Hand lever that locks a folding drone arm open.
- Datum: its 6 mm pivot pin on the arm; x outward, y toward the arm tube. Lugs leave 24.6 mm for it.
- Catch pin on the frame: 8 mm, at (-46, -3), in a slot 16.8 mm high.
- Arm: sleeve surface at y = 9.5 as far as x = 48, then the tube at y = 13.
- Spring: 9 mm across, 18 mm long as fitted, from the arm at (24, 10.5).
- A sensor at x = -55, face at y = 2.5, range 2 mm, must see it shut.
- Lift pulls the catch with 1.6 kN; load must never open it.
- It has to snap shut by itself when the arm swings out, and open by a squeeze with a gloved hand.
- 1,600 a year.

The catch lies 3 mm beyond the pivot's line, so a hook that grips its frame side is pulled further shut by load. Behind the pin the neck is 9 x 16 mm. With the pull 8.5 mm off its centre it sees about 75 MPa.

Contact decides the alloy. 1.6 kN over 16 mm on an 8 mm pin presses near 680 MPa, which would dent 6061 but not 7075-T6. The shape curves in two directions, so it is milled.

The hook reaches 5 mm past the pin's centre, and its flat stops 0.5 mm from the sensor. The handle, 114 mm long, meets the tube after 12°; the hook then clears the pin by about 1.5 mm. A sloped nose lets the pin push it aside on closing. A heel rests on the sleeve, so the spring cannot push the hook out of line while the arm is folded. The grip narrows to a waist for the fingers.

The model, in OpenSCAD:

```openscad
// Latch lever. The origin lies on the arm tube's axis, where it meets the frame; the brief's datum, the pivot pin, stands at LEVER_AT. The axes point the same way.

$fn = 180;
eps = 0.01;

TUBE_D = 50;
SLEEVE_D = 57;
CATCH_AT = [30, -41];  // the pin lies 3 past the lever's centre, so that load pulls the hook shut
CATCH_D = 8;
HOOK_H = 16;
HOOK_PLAY = 0.15;
HOOK_REACH = 5;
LEVER_AT = [76, -38];
LEVER_PIN = 6;
LEVER_H = 24;
LEVER_END = 190;
LEVER_SWING = 12;
SPRING_X = 100;
SPRING_SEAT = -27.5;
SPRING_LONG = 18;
SPRING_D = 9;
SENSOR_X = 21;
SENSOR_D = 8;

function unit(v) = v / norm(v);

// The points of a corner at p, rounded by r between its neighbours.
function rounded(p, before, after, r) =
    let (
        a = unit(before - p),
        b = unit(after - p),
        half = acos(a * b) / 2,
        centre = p + unit(a + b) * r / sin(half),
        from = p + a * r / tan(half) - centre,
        start = atan2(from.y, from.x),
        sweep = sign(cross(-a, b)) * (180 - 2 * half),
        steps = max(2, ceil(abs(sweep) * $fn / 360))
    )
    [for (i = [0:steps]) centre + r * [cos(start + sweep * i / steps), sin(start + sweep * i / steps)]];

// A face through the points [u, v] or [u, v, corner radius].
module outline(points) {
    count = len(points);
    xy = [for (p = points) [p[0], p[1]]];
    polygon([
        for (k = [0:count - 1])
            each len(points[k]) < 3
                ? [xy[k]]
                : rounded(xy[k], xy[(k + count - 1) % count], xy[(k + 1) % count], points[k][2])
    ]);
}

module lever_plan() {
    cx = CATCH_AT.x;
    cy = CATCH_AT.y;
    lx = LEVER_AT.x;
    ly = LEVER_AT.y;
    r = CATCH_D / 2;
    tip = ly - ((LEVER_END - lx) * sin(LEVER_SWING) - (-ly - TUBE_D / 2)) / cos(LEVER_SWING);  // meets the tube when pressed
    face = cx - r - HOOK_PLAY;
    throat = cy - r - 0.05;
    heel = -SLEEVE_D / 2;  // the heel rests on the sleeve, so the hook stays ready while the arm is folded
    outline([
        [face, cy + HOOK_REACH],
        [SENSOR_X - SENSOR_D / 2, cy + HOOK_REACH, 1],
        [cx - r - 19, cy - 4, 3],
        [cx - r - 15, cy - 13, 3],
        [lx, cy - 13, 20],
        [SPRING_X + 10, ly - 13, 30],
        [150, ly - 13, 40],
        [LEVER_END, tip - 8, 2],
        [LEVER_END, tip],
        [150, ly - 6, 40],
        [SPRING_X + 10, ly + 1, 10],
        [lx + 14, ly + 1, 4],
        [lx + 6, ly + 8, 6],
        [lx - 16, ly + 8, 8],
        [lx - 21, heel, 1],
        [lx - 27, heel, 1],
        [lx - 32, throat, 6],
        [face, throat, 1.6]
    ]);
}

module lever_waist() {
    waist = [
        [0, HOOK_H / 2],
        [50, HOOK_H / 2, 6],
        [58, LEVER_H / 2, 6],
        [112, LEVER_H / 2, 20],
        [142, 7, 40],
        [172, 10, 20],
        [LEVER_END + 5, 10]
    ];
    outline(concat(waist, [
        for (i = [len(waist) - 1:-1:0])
            let (p = waist[i])
            len(p) < 3 ? [p[0], -p[1]] : [p[0], -p[1], p[2]]
    ]));
}

module lever() {
    difference() {
        intersection() {
            translate([0, 0, -LEVER_H / 2 - eps])
                linear_extrude(LEVER_H + 2 * eps)
                    lever_plan();
            rotate([90, 0, 0])
                linear_extrude(70)
                    lever_waist();
        }
        // pivot pin
        translate([LEVER_AT.x, LEVER_AT.y, 0])
            cylinder(d = LEVER_PIN + 0.03, h = LEVER_H + 2, center = true);
        // spring pocket, open aft
        translate([SPRING_X, SPRING_SEAT - SPRING_LONG, 0])
            rotate([-90, 0, 0])
                cylinder(d = SPRING_D + 1, h = 20);
    }
}

lever();
```
